A wire-stripping head has two discs 30 mm apart, turning at 1,350 rpm. This post joins them 24 mm from the spindle, guides the length stop and stops the blade carrier when it opens.

Heights are from the rear disc's inner face. That disc has an 8 H7 seat, 3 mm deep, with an M4 screw reaching 5.4 mm into the post. The front disc has a 6 H7 seat, 10 mm deep, and an M4 set screw that comes in from the rim at 35.5 mm.

The length stop has a boss 10 mm long with an 8 H7 bore. It must slide 18 mm from the rear disc and be locked anywhere by an M3 set screw, square to the rim screw and from the right, seen from the front with the post above the spindle. The carrier, between 23.5 and 29.5 mm, must come to rest 6.5 mm to the side of the post's centre. The spring presses it there with at most 12 / 2 = 6 N.

A pull on the wire loads the discs apart with up to 40 N. Make 1,000 a year.

Two discs, a sliding boss and a stop for the carrier all meet on one axis, so the post is turned. Stainless 303 cuts freely and needs no plating that would alter the fits.

The body is 7.97 mm across, which slips in both 8 H7 bores. A collar of 13 mm puts the carrier's stop at 6.5 mm. It is 2 mm long: 30 less the boss's 10 and its 18 mm of travel. It overlaps the carrier by 1.5 mm, and its front face is also the shoulder for the front disc.

A flat about 0.5 mm deep runs along the body. The M3 screw marks the flat and not the sliding surface, and turns the length stop to the right angle. A similar notch in the 5.97 mm tip takes the rim screw. The tip is 9 mm long, so it stays clear of its seat's floor.

The foot is tapped M4, 7 mm deep. At the notched tip, 40 N gives 40 / 27 = 1.5 MPa.

The part in OpenSCAD (millimetres):

```openscad
// Slide post. Guides the length stop; the open carrier rests on its collar. +x points away from the spindle.

$fn = 96;

EDGE = 0.5;  // broken edges
LEAD_IN = 0.3;  // on shaft ends and short seats
SHOULDER_R = 0.4;  // at the root of a turned shoulder
SLIP = 0.03;  // taken off a shaft that slips into a reamed seat
PITCH = [[3, 0.5], [4, 0.7], [5, 0.8]];
HEAD_GAP = 30;
POST_SEAT_D = 8;
POST_SEAT = 3;
POST_TIP_D = 6;
POST_TIP_L = 9;
POST_THREAD = 7;
POST_FLAT = 0.5;  // for the set screws
POST_NOTCH_W = 5;
RIM_SCREW_Z = 5.5;
COLLAR_D = 13;
STRIP_MIN = 2;
STRIP_MAX = 20;
STOP_BOSS_L = 10;
COLLAR_L = HEAD_GAP - STOP_BOSS_L - STRIP_MAX + STRIP_MIN;
SLIDE_FLAT_L = HEAD_GAP - COLLAR_L - EDGE;
eps = 0.01;

function arc(x, y, r, from, to, steps = 24) =
    [for (i = [0:steps]) let (a = from + (to - from) * i / steps) [x + r * cos(a), y + r * sin(a)]];

// The room of a blind tapped hole under z = 0: thread, core drill and its point.
module tapped(d, depth) {
    pitch = lookup(d, PITCH);
    core = (d - pitch) / 2;
    floor_z = depth + 3 * pitch;
    point = core / tan(59);
    rotate_extrude()
        polygon([
            [0, eps], [0, -floor_z - point], [core, -floor_z],
            [core, -depth], [d / 2, -depth], [d / 2, eps]
        ]);
}

// A body with its foot tapped M4, a collar of these sizes behind the front disc, and a notched tip. z = 0 is the rear disc's inner face.
module turned_post(d, length) {
    seat_r = (POST_SEAT_D - SLIP) / 2;
    tip_r = (POST_TIP_D - SLIP) / 2;
    top = HEAD_GAP + POST_TIP_L;
    difference() {
        rotate_extrude()
            polygon(concat(
                [[0, -POST_SEAT], [seat_r - LEAD_IN, -POST_SEAT], [seat_r, -POST_SEAT + LEAD_IN]],
                arc(seat_r + SHOULDER_R, HEAD_GAP - length - SHOULDER_R, SHOULDER_R, 180, 90),
                [[d / 2, HEAD_GAP - length], [d / 2, HEAD_GAP]],
                arc(tip_r + SHOULDER_R, HEAD_GAP + SHOULDER_R, SHOULDER_R, 270, 180),
                [[tip_r, top - LEAD_IN], [tip_r - LEAD_IN, top], [0, top]]
            ));
        translate([POST_TIP_D / 2 - POST_FLAT, -POST_TIP_D / 2, HEAD_GAP + RIM_SCREW_Z - POST_NOTCH_W / 2])
            cube([POST_TIP_D, POST_TIP_D, POST_NOTCH_W]);
        translate([0, 0, -POST_SEAT])
            rotate([180, 0, 0])
                tapped(4, POST_THREAD);
    }
}

difference() {
    turned_post(COLLAR_D, COLLAR_L);
    // flat for the stop's set screw
    translate([-POST_SEAT_D / 2, POST_FLAT - POST_SEAT_D * 3 / 2, 0])
        cube([POST_SEAT_D, POST_SEAT_D, SLIDE_FLAT_L]);
}
```
